Half of a snow broom is a stack of plastic brush rings threaded on a square steel tube. We need the stop at the inner end of that stack, next to the gearbox.

Distances are from the broom's middle, along its axis. The gearbox ends at 50 mm and the tube begins at 53 mm. The first ring's hub must rest at 76 mm. The tube is 30 mm square with 4 mm corner radii; the hubs are 120 mm across. The first ring's bristles lean back over your part toward the gearbox, starting at a radius of 62 mm.

The tube drives the rings, so your part sees only end thrust, under 100 N with shocks. It turns at 325 rpm in wet snow and salt. 400 a year.

A flat disc is enough for a stop that sees 100 N and no torque. I cut it from 4 mm S235 and weld it to the tube, with its outer face at 76 mm. It then occupies 72 to 76 mm, well clear of the gearbox. The weld runs on the gearbox side only, because a bead on the outer face would hold the first hub off it. Disc and tube are painted after welding, against the salt.

Its diameter is 120 mm, equal to the hubs, so the plastic is supported right to its edge. It can't grow much: the leaning bristles begin 2 mm further out.

The opening is a 30.4 mm square with 4 mm corners. It slides over the tube with 0.2 mm on each side. In a disc only 4 mm thick, that play allows a tilt of over 4°, or 9 mm across the rim, so a jig must hold the disc square while it is welded. The laser cuts hole and rim in one setting, so they are concentric and the disc runs true.

The part in FreeCAD (millimetres):

```python
"""Core plate. z = 0 is its middle plane, 74 mm from the broom's middle."""

import FreeCAD as App
import Part
from FreeCAD import Vector

PLATE_T = 4
CORE_W = 30
CORE_WALL = 2
WAFER_HUB_D = 120

shape = Part.makeCylinder(WAFER_HUB_D / 2, PLATE_T, Vector(0, 0, -PLATE_T / 2))

core_w = CORE_W + 0.4
core = Part.makeBox(core_w, core_w, PLATE_T, Vector(-core_w / 2, -core_w / 2, -PLATE_T / 2))
upright = [e for e in core.Edges if e.BoundBox.ZLength > PLATE_T / 2]
core = core.makeFillet(2 * CORE_WALL, upright)

result = shape.cut(core)
Part.show(result)
```
